This plate closes the back of the robot's lift gearbox and ties the feet of the two elevator uprights. One a year.

Measure x from the robot's middle and z from the floor. The uprights are 25 mm wide, centred at x = ±137.5. M5 screws come through at (±133.7, 52) and (±137.5, 76) into a threaded plate in front. Two lift shafts end here at (±22.5, 60) in flanged bearings 28 mm across. Each bearing may push sideways with 300 N.

When the lift is down, its moving stage, up to 12 kg with all it carries, lands on four soft pads. Two of these belong on this plate: 20 mm long, 6 mm high, centred at x = ±113, tops at z = 85. The stage's feet cover x = 98 to 125. Two battery leads, 8 mm thick, pass at (±100, 63) in bought grommets made for a 20 mm hole in 6 mm plate. The floor pan's top is at z = 35.

Everything here is a position in one plane, so it is a flat plate. I laser-cut it from 6 mm 6061 and then bore both bearing seats in one set-up, which keeps the shafts parallel. The grommets also want 6 mm. On a 28 mm seat, 300 N is under 2 MPa.

The plate spans the full 300 mm over the uprights and starts at the pan, z = 35. Its top edge between the uprights is at z = 82. The pads sit in notches with their floor at z = 79, so they stand 3 mm proud and the stage meets them before metal. The notches are 21 mm long, which also locates the pads for gluing.

Beyond x = 130 the edge rises to z = 85, for more metal over the upper screws. The stage's feet end at 125 and can't touch it there. Screw holes are 5.5 mm, since the threads are in the front plate.

The model, in CadQuery:

```python
"""Lift back plate."""

import cadquery as cq

NARROW = 25
WIDE = 50
PLATE = 6
CLEAR = {3: 3.4, 4: 4.5, 5: 5.5, 6: 6.6}
BEARING_D = 28
PRESS = 0.02
BEARING_SEAT = BEARING_D - PRESS
FINE = 1.25


def centres(teeth, other, module=FINE):
    return module * (teeth + other) / 2


def both(points):
    """The points and their mirror images in x."""
    return [(side * x, y) for x, y in points for side in (-1, 1)]


def symmetric(half):
    """A whole outline from its right half, given from the bottom up."""
    return [*half, *((-x, y) for x, y in reversed(half) if x)]


RAIL_Z = 35
RAIL_TOP = RAIL_Z + WIDE
CROSS_X = 137.5
TUBE_GAP = 4  # a lift belt runs in it
UPRIGHT_X = CROSS_X
TOWER_HALF = UPRIGHT_X + NARROW / 2
IDLER_D = 19
LIFT_BELT_T = 2.4
IDLER_OFF = NARROW / 2 + TUBE_GAP / 2 - (IDLER_D + LIFT_BELT_T) / 2  # from a tube's middle toward the gap
FOOT_IDLER_Z = 52
FOOT_BOLT_Z = 76
PAD_L, PAD_T, FOOT_PAD_X = 20, 6, 113
GROMMET_AT, GROMMET_D = (100, 63), 20  # for the main leads
LIFT_TEETH = 36
LIFT_SHAFT_Z = 60
LIFT_SHAFT_X = centres(LIFT_TEETH, LIFT_TEETH) / 2
FOOT_BOLTS = both([(UPRIGHT_X - IDLER_OFF, FOOT_IDLER_Z), (UPRIGHT_X, FOOT_BOLT_Z)])


def make_lift_back_plate():
    """In x and z; it ties the uprights together and carries the lift's shafts."""
    top = RAIL_TOP - 3  # the stage lands on the pads, which stand proud of it
    shoulder = TOWER_HALF - 20
    notch = [(FOOT_PAD_X + x * (PAD_L / 2 + 0.5), z) for x, z in ((1, top), (1, RAIL_TOP - PAD_T), (-1, RAIL_TOP - PAD_T), (-1, top))]
    half = [(TOWER_HALF, RAIL_Z), (TOWER_HALF, RAIL_TOP), (shoulder, RAIL_TOP), (TOWER_HALF - 23, top), *notch]
    return (
        cq.Workplane("XY")
        .polyline(symmetric(half))
        .close()
        .extrude(PLATE)
        .edges("|Z")
        .filter(lambda e: abs(abs(e.Center().x) - shoulder) < 0.01)
        .fillet(2)
        .faces(">Z")
        .workplane(origin=(0, 0, 0))
        .pushPoints(both([(LIFT_SHAFT_X, LIFT_SHAFT_Z)]))
        .hole(BEARING_SEAT)
        .pushPoints(FOOT_BOLTS)
        .hole(CLEAR[5])
        .pushPoints(both([GROMMET_AT]))
        .hole(GROMMET_D)
    )


result = make_lift_back_plate()
```
